The camera of a small gimbal tilts between a motor at one end of a yoke and a free bearing at the other. This piece carries the bearing. It must also balance the yoke about its roll axis, which crosses the tilt axis 17.4 mm inward of the datum: 80 g mm are missing on this side.

Datum: the outer face of the yoke's cheek, on the tilt axis, z outward; mm. The cheek is 3 thick, with a 4.9 hole on the axis and core holes for 1.4 screws at y ±8. The bearing, 4 × 7 × 2, lies from z −4.3 to −6.3 in the camera. It must be able to slide on this piece, since the motor locates the camera endways. Two leads, each 0.85 thick, pass along the axis. Outside the cheek a cover leaves a radius of 10.2 and 5 of height, on the nose side of the axis only. One per drone, 50,000 a year.

Balance in so little room needs a dense material, and 50,000 a year suits die-cast zinc. A segment of 9.5 mm radius and 4.5 mm height fills the space on the nose side. It weighs about 3 g and acts 19.7 mm from the roll axis, giving 60 g mm. Flange and pin bring that to about 78.

The flange is 1 mm thick and takes both screws. The segment starts 2 mm off the axis, which leaves room for their heads. The pin fills the cheek's hole with little play and steps down at z −4.2, 0.1 mm short of the bearing.

A casting is too rough and too tapered for a sliding fit, so the seat is turned to 3.98 mm, with a small chamfer to find the bearing. The bore is 2.2 mm at its narrowest, enough for both leads side by side, and leaves a wall of at least 0.8 mm under the bearing.

The part in CadQuery (millimetres):

```python
"""Idler pin."""

from math import radians, tan
import cadquery as cq

GAP = 0.1
TINY = 1.4                                               # thread-forming screws
CLEAR = {TINY: 1.6}
CHEEK_X = 14.4
CHEEK_T = 3
EAR_R = 8
IDLER_D, IDLER_BORE, IDLER_BEARING, IDLER_X = 4, 2.2, (7, 2), -13.1     # MR74 bearing
IDLER_SHOULDER, WEIGHT = 4.8, (9.6, 2, 4.5)                         # the weight that balances the tilt motor: radius, set-back, height
IDLER_SEAT, IDLER_LEAD = IDLER_D - 0.02, (0.3, 0.5)                 # a turned sliding seat, the floating end of the tilt axis, and its chamfer
IDLER_STEP, IDLER_STEP_D = GAP - (CHEEK_X + CHEEK_T + IDLER_X), IDLER_SHOULDER - 0.24
IDLER_TIP = IDLER_STEP - GAP - IDLER_BEARING[1] - 0.4
DRAFT = 2

r, back_from, height = WEIGHT
shoulder, tip, seat = IDLER_STEP, IDLER_TIP, IDLER_SEAT / 2
slope = tan(radians(DRAFT))

# flange with its two screw holes
flange = (
    cq.Workplane("XY")
    .box(7, 2 * EAR_R + 3.4, 1, centered=(True, True, False))
    .edges("|Z")
    .fillet(3)
    .cut(
        cq.Workplane("XY", origin=(0, 0, -1))
        .pushPoints([(0, -EAR_R), (0, EAR_R)])
        .circle(CLEAR[TINY] / 2)
        .extrude(3)
    )
)

# weight: a drafted disc, kept only behind the set-back
behind = (
    cq.Workplane("XZ")
    .polyline([(-20, 0), (-back_from, 0), (-back_from - height * slope, height), (-20, height)])
    .close()
    .extrude(20, both=True)
)
weight = (
    cq.Workplane("XY")
    .circle(r - 0.15 + height * slope)
    .extrude(height, taper=DRAFT)
    .intersect(behind)
)

# turned shoulder and bearing seat
spindle = (
    cq.Workplane("XZ")
    .polyline([
        (0, 0),
        (IDLER_SHOULDER / 2, 0),
        (IDLER_STEP_D / 2, shoulder),
        (seat, shoulder),
        (seat, tip + IDLER_LEAD[1]),
        (seat - IDLER_LEAD[0], tip),
        (0, tip),
    ])
    .close()
    .revolve(360, (0, 0, 0), (0, 1, 0))
)

# drafted bore, narrowest at the tip
depth = 1 - tip
bore = cq.Solid.makeCone(
    IDLER_BORE / 2, IDLER_BORE / 2 + depth * slope, depth,
    cq.Vector(0, 0, tip), cq.Vector(0, 0, 1),
)

result = flange.union(weight).union(spindle).cut(cq.Workplane(obj=bore))
```
